A telescopic column has an inner aluminium stage sliding in an outer one. Plastic pads, 22 mm across and 4 mm thick, fill the gap between them. We need the part that pushes each pad against the inner stage.

- The outer stage's wall is 5 mm of aluminium and can be drilled or threaded to suit.
- The gap inside that wall is 5 mm. The pad's back may be recessed.
- Setting is done from outside with the column assembled, to about 300 N a pad. The same setting later takes up wear.
- In the worst stop a pad sees up to 1,000 N.
- The pad must draw back at least 0.5 mm, so that the stages slide together freely.
- Indoor use, some cardboard dust.

There are 16 in a column, so 16,000 a year.

The push has to come through a 5 mm wall, so a short hollow screw does the job. An M10 × 1 thread moves the pad 0.1 mm for a tenth of a turn, fine enough to set preload by hand. A hard stop can take all the load off the opposite pad, so the screw is set under medium thread lock, which a key can still break loose when wear is taken up.

The head sits inside, behind the pad. It is 16 mm across and only 2 mm thick, so it sinks into the pad's back. At 1,000 N it presses on the acetal with about 1,000 / 165 = 6.1 MPa. As set, the head stands 0.7 mm off the wall, which is the room to back off. An 8.6 mm undercut beneath it lets the head come right up to the wall.

A 5 mm hexagon runs right through, so a key reaches it from outside. It leaves about 1.4 mm of metal at the undercut.

Every surface but the hexagon is round, and 16,000 a year suit a bar lathe. Free-cutting steel breaks its chips well there. Zinc plating protects it.

CAD program (build123d, mm):

```python
"""Pad adjuster."""

from functools import cache
from build123d import *

EDGE = 0.4  # lead-in on turned edges
OUTER_WALL = 5
ADJUSTER, ADJUSTER_HEAD, ADJUSTER_KEY, ADJUSTER_LIFT = (10, 1), (16, 2), 5, 0.7  # thread, head under the pad, hexagon, room to back off


def steps(start, *runs):
    """A turned contour from a height on: each run is a diameter and the height at which it ends."""
    points = []
    for d, end in runs:
        points += [(d, start), (d, end)]
        start = end
    return points


def section(outside, inside=None, edge=EDGE):
    """The half section (radius, height) between two contours, with its square outer edges chamfered. A third size rounds that corner."""
    inside = inside or [(0, outside[0][1]), (0, outside[-1][1])]
    radii = {(d / 2, z): radius for d, z, *radius in (*outside, *inside)}
    ring = [Vector(d / 2, z) for d, z, *_ in (*outside, *reversed(inside))]
    ring = [p for p, q in zip(ring, ring[1:] + ring[:1]) if (p - q).length > 1e-6]
    points = []
    for before, p, after in zip(ring[-1:] + ring, ring, ring[1:] + ring[:1]):
        a, b = p - before, after - p
        sharp = edge and p.X > 0 and a.normalized().cross(b.normalized()).Z > 0.99 and min(a.length, b.length) > 2.2 * edge
        points += [p - a.normalized() * edge, p + b.normalized() * edge] if sharp else [p]
    return [(round(p.X, 4), round(p.Y, 4), *radii.get((p.X, p.Y), ())) for p in points]


def outline(points, plane=Plane.XZ):
    with BuildSketch(plane) as sketch:
        with BuildLine():
            Polyline(*[p[:2] for p in points], close=True)
        make_face()
        for x, y, radius in (p for p in points if len(p) == 3):
            fillet(sketch.vertices().sort_by_distance((x, y))[0], radius)
    return sketch.sketch


ADJUSTER_TOP = ADJUSTER_LIFT + ADJUSTER_HEAD[1]  # heights of pad and adjuster count inward from the outer stage's wall


def adjuster_profile():
    d, pitch = ADJUSTER
    return section(steps(-OUTER_WALL - 0.5, (d, ADJUSTER_LIFT - 1.5 * pitch), (d - 1.4 * pitch, ADJUSTER_LIFT), (ADJUSTER_HEAD[0], ADJUSTER_TOP)), edge=0.3)


@cache
def make_pad_adjuster():
    with BuildPart() as part:
        revolve(outline(adjuster_profile()), Axis.Z)
        with BuildSketch():
            RegularPolygon(ADJUSTER_KEY / 2, 6, major_radius=False)
        extrude(amount=2 * OUTER_WALL, both=True, mode=Mode.SUBTRACT)
    return part.part


result = make_pad_adjuster()
```
